The body of an air-driven escapement guides two hardened slides, 17.9 mm wide and 6 thick, along y, and clamps to a machine bar. Measured inward from its outer face (x), back from the feeder track's side (y) and up from its lower end (z), the slides centre on z 18.5 and 48.5, 0.9 proud; a rocker's sleeve has an 8.02 mm spigot, 3 long, at y 26, z 33.5, with an M6 bolt reaching x 15; a plate at y 57 has M5 screws at x 11.5, z 7.5 and 57.5, and 3 mm dowels at x 13, z 21.5 and 43.5; an 8 mm rod at x 2.55, z 18.5 brings its coupling to y 36; the 30 mm bar starts at x 28.5, y 14.5, its M6 screws at x 37.5, z 10 and 55, needing 3 mm adjustment; guard screws, M4, sit at y 3.5, z 4.25 and 60.75. Allow 350 g, 320 N at the pivot, dust, and 25 a year.

Mass rules out steel, so I mill it from 6061-T6 and hard anodise it against the slides. Two 18 mm channels, 5.1 deep, run right through for a straight cutter pass; the coat leaves about 0.075 mm of play. It would take the same 0.025 mm off the bores and raise the sleeve's press from 0.02 to 0.045 mm, so the sleeve's seat, the dowel holes and the threads must be masked.

The 12 mm rib between them takes the sleeve's 8 mm seat with 2 mm of wall each side, and the M6 thread continues below it. A relief 10 mm wide and 2 deep clears the rod and its coupling.

Ahead of the bar I have 14.5 mm. A 7.5 mm flange uses part of it, and the rest is cut back to a nose 6 mm thick, so that the 6 mm high M6 heads stay behind the track's side. That leaves a 0.9 mm floor behind the channels there, the block's weak spot. A recess of 30.3 mm straddles the bar, and slots 14 by 6.5 mm give 3.75 mm of adjustment each way.

The model, in FreeCAD:

```python
"""Guide block."""

import FreeCAD as App
import Part
from FreeCAD import Vector

HEIGHT = 65
BLOCK_L = 57
BLOCK_W = 45.5
NOSE_L = 7
NOSE_W = 6
FLANGE_T = 7.5
HOST_BAR, HOST_BAR_PLAY = 30, 0.3  # the flanges straddle the host's bright bar, EN 10278 h11
RECESS_DEPTH = 17
LOWER_RAIL = 9.5
CHANNEL_W = 18
RIB_W = 12
MOUNT_SLOT_L, MOUNT_SLOT_W = 14, 6.5  # for M6 screws
MOUNT_X, MOUNT_PITCH = 37.5, 45
GUARD_THREAD, GUARD_SINK_D = 4, 4.4
RAIL_HOLE_Y, RAIL_HOLE_PITCH = 3.5, 56.5
ROD_RELIEF_L, ROD_RELIEF_W, ROD_RELIEF_DEPTH, ROD_RELIEF_R = 23, 10, 2, 3  # room for the rod's end and the coupling
BEVEL = 0.5
LEAD_IN = 0.3
PLATE_SCREW_D = 5
PLATE_SCREW_X = 11.5
PLATE_SCREW_PITCH = 50
PLATE_TAP_DEPTH = 12.5
DOWEL_D = 3
DOWEL_X = 13
DOWEL_PITCH = 22
DOWEL_PRESS = 0.02
DOWEL_HOLE_DEPTH = 7
SLIDE_T = 6
SLIDE_LIFT = 0.1  # under the rocker
PIVOT_Y = 26
PIVOT_THREAD = 6
PIVOT_TAP_DEPTH = 20
THRUST_T = 1
SEAT_D = 8
SEAT_DEPTH = 4.5
RECESS_Y, RECESS_W = NOSE_L + FLANGE_T, HOST_BAR + HOST_BAR_PLAY
ARM = (CHANNEL_W + RIB_W) / 2
LOWER_Z = LOWER_RAIL + CHANNEL_W / 2
PIVOT_Z = LOWER_Z + ARM
UPPER_Z = PIVOT_Z + ARM
CHANNEL_DEPTH = SLIDE_T + SLIDE_LIFT - THRUST_T


def pair(pitch):
    """Two heights, evenly about the block's middle."""
    return [HEIGHT / 2 - pitch / 2, HEIGHT / 2 + pitch / 2]


def edges_along_y(shape, x):
    """The edges parallel to Y at this x, from the bottom up."""
    edges = [
        e for e in shape.Edges
        if e.BoundBox.XLength < 0.01 and e.BoundBox.ZLength < 0.01 and abs(e.CenterOfMass.x - x) < 0.01
    ]
    return sorted(edges, key=lambda e: e.CenterOfMass.z)


def countersunk_hole(radius, sink_radius, depth, position, direction):
    """A hole with a 90 degree countersink."""
    hole = Part.makeCylinder(radius, depth, position, direction)
    sink = Part.makeCone(sink_radius, radius, sink_radius - radius, position, direction)
    return hole.fuse(sink)


def mount_slot(x, z):
    """An upright slot through the front flange."""
    r = MOUNT_SLOT_W / 2
    a = MOUNT_SLOT_L / 2 - r
    p1 = Vector(x - r, NOSE_L, z - a)
    p2 = Vector(x - r, NOSE_L, z + a)
    p3 = Vector(x + r, NOSE_L, z + a)
    p4 = Vector(x + r, NOSE_L, z - a)
    wire = Part.Wire([
        Part.LineSegment(p1, p2).toShape(),
        Part.Arc(p2, Vector(x, NOSE_L, z + a + r), p3).toShape(),
        Part.LineSegment(p3, p4).toShape(),
        Part.Arc(p4, Vector(x, NOSE_L, z - a - r), p1).toShape(),
    ])
    return Part.Face(wire).extrude(Vector(0, FLANGE_T, 0))


PLATE_SCREWS = [(PLATE_SCREW_X, z) for z in pair(PLATE_SCREW_PITCH)]
DOWELS = [(DOWEL_X, z) for z in pair(DOWEL_PITCH)]

recess_x = BLOCK_W - RECESS_DEPTH
recess_end = RECESS_Y + RECESS_W
profile = Part.makePolygon([
    Vector(0, 0, 0),
    Vector(NOSE_W, 0, 0),
    Vector(NOSE_W, NOSE_L, 0),
    Vector(BLOCK_W, NOSE_L, 0),
    Vector(BLOCK_W, RECESS_Y - BEVEL, 0),
    Vector(BLOCK_W - BEVEL, RECESS_Y, 0),
    Vector(recess_x, RECESS_Y, 0),
    Vector(recess_x, recess_end, 0),
    Vector(BLOCK_W - BEVEL, recess_end, 0),
    Vector(BLOCK_W, recess_end + BEVEL, 0),
    Vector(BLOCK_W, BLOCK_L, 0),
    Vector(0, BLOCK_L, 0),
    Vector(0, 0, 0),
])
block = Part.Face(profile).extrude(Vector(0, 0, HEIGHT))
block = block.makeChamfer(BEVEL, edges_along_y(block, NOSE_W))

# Two channels, and the bevelled rails and rib beside them
for z in (LOWER_Z, UPPER_Z):
    block = block.cut(Part.makeBox(CHANNEL_DEPTH, BLOCK_L, CHANNEL_W, Vector(0, 0, z - CHANNEL_W / 2)))
lands = edges_along_y(block, 0)
block = block.makeChamfer(BEVEL, [lands[0], lands[-1]])
block = block.makeChamfer(LEAD_IN, edges_along_y(block, 0)[1:-1])

relief = Part.makeBox(
    ROD_RELIEF_DEPTH, 2 * ROD_RELIEF_L, ROD_RELIEF_W,
    Vector(CHANNEL_DEPTH, BLOCK_L - ROD_RELIEF_L, LOWER_Z - ROD_RELIEF_W / 2),
)
corners = [e for e in relief.Edges if e.BoundBox.YLength < 0.01 and e.BoundBox.ZLength < 0.01]
block = block.cut(relief.makeFillet(ROD_RELIEF_R, corners))

# Pivot seat and thread, and the holes for a guard
inward = Vector(1, 0, 0)
pivot = Vector(0, PIVOT_Y, PIVOT_Z)
block = block.cut(countersunk_hole(SEAT_D / 2, SEAT_D / 2 + LEAD_IN, SEAT_DEPTH, pivot, inward))
block = block.cut(Part.makeCylinder(PIVOT_THREAD / 2, PIVOT_TAP_DEPTH, pivot, inward))
for z in pair(RAIL_HOLE_PITCH):
    block = block.cut(
        countersunk_hole(GUARD_THREAD / 2, GUARD_SINK_D / 2, NOSE_W, Vector(0, RAIL_HOLE_Y, z), inward)
    )

# Mounting slots
for z in pair(MOUNT_PITCH):
    block = block.cut(mount_slot(MOUNT_X, z))

# Screws and dowels of the cylinder plate
forward = Vector(0, -1, 0)
for x, z in PLATE_SCREWS:
    block = block.cut(Part.makeCylinder(PLATE_SCREW_D / 2, PLATE_TAP_DEPTH, Vector(x, BLOCK_L, z), forward))
for x, z in DOWELS:
    block = block.cut(
        countersunk_hole(
            (DOWEL_D - DOWEL_PRESS) / 2, DOWEL_D / 2 + LEAD_IN, DOWEL_HOLE_DEPTH, Vector(x, BLOCK_L, z), forward
        )
    )

result = block.removeSplitter()
Part.show(result)
```
